If a robot's lower arm swings too far back, a polyurethane buffer has to catch it. This bracket holds the buffer out from the inner wall of the arm's turret.

Datum: the line where the buffer's mounting plane meets the wall. "In" is away from the wall; "back" is away from the arm.

- Wall: two M16 screws come through it, 20 and 70 mm back, and enter the bracket by 25 mm.
- Buffer: 40 mm across, M8 stud 12 mm long, axis 89 mm in, facing the arm. Screws and buffer lie in one plane.
- A motor's end stands behind: from 73 mm in, the bracket may reach only 33 mm back.
- Load: 23 kN on the buffer, from the drive's rated torque plus the arm's weight. Rare.
- 60 a year, indoors.

This is a short cantilever with 23 kN at 89 mm, so it wants depth at the wall and must be slim over the motor. I cut it from 40 mm S355 plate: 90 mm deep for the first 42 mm, then sloping to 28 mm at 72 mm in, which clears the corner of the motor's end by 3 mm.

At the wall the stress is 23,000 x 89 / 54,000 = 38 MPa. Where the tip begins it is 23,000 x 17 / 5227 = 75 MPa, and an 8 mm radius eases the corner. The tip ends at 113 mm, so the whole buffer has metal behind it.

The outline is flame-cut. Only the root is milled, as it sets the bracket square, and it takes two M16 threads 28 mm deep. The upper estimate for the more loaded screw is 27 kN, well below its preload. The buffer's M8 thread is 14 mm deep.

CAD program (build123d, mm):

```python
"""Rear stop."""

from types import SimpleNamespace as Sizes
from build123d import *

PITCH = {3: 0.5, 4: 0.7, 5: 0.8, 6: 1, 8: 1.25, 10: 1.5, 12: 1.75, 16: 2, 20: 2.5, 24: 3}
REAR_STOP = Sizes(along=275, behind=131, t=40, root=(42, 90), tip=(72, 113, 28), buffer=89, screws=(20, 70))  # holds the lower arm's rear buffer
DOWN = (Align.CENTER, Align.CENTER, Align.MAX)


def facing(origin, normal, x=None):
    """The place on a face with that outward normal."""
    return Plane(origin, x_dir=x or ((0, 1, 0) if abs(Vector(normal).X) > 0.9 else (1, 0, 0)), z_dir=normal).location


def bore(d, depth):
    Cylinder(d / 2, depth, align=DOWN, mode=Mode.SUBTRACT)


def tapped(m, depth):
    """A blind thread, drilled three pitches deeper."""
    bore(m, depth)
    bore(m - PITCH[m], depth + 3 * PITCH[m])


REAR_STOP_ROOT, *REAR_STOP_HOLES = [facing((0, y, REAR_STOP.t / 2), (-1, 0, 0)) for y in (REAR_STOP.root[1] / 2, *REAR_STOP.screws)]
REAR_BUFFER = facing((REAR_STOP.buffer, 0, REAR_STOP.t / 2), (0, -1, 0))


def rear_stop_outline(stock=0):
    """X runs in from the wall, Y back, away from the lower arm; it reaches over the motor's end."""
    (root_l, root_w), (tip_from, tip_to, tip_w) = REAR_STOP.root, REAR_STOP.tip
    with BuildSketch() as side:
        Polygon((-stock, 0), (tip_to, 0), (tip_to, tip_w), (tip_from, tip_w), (root_l, root_w), (-stock, root_w), align=None)
        fillet([v for v in side.vertices() if v.X > 0 and v.Y > 0], 8)
    return side.sketch


with BuildPart() as stop:
    extrude(rear_stop_outline(), REAR_STOP.t)
    with Locations(REAR_STOP_HOLES):
        tapped(16, 28)
    with Locations(REAR_BUFFER):
        tapped(8, 14)

result = stop.part
```
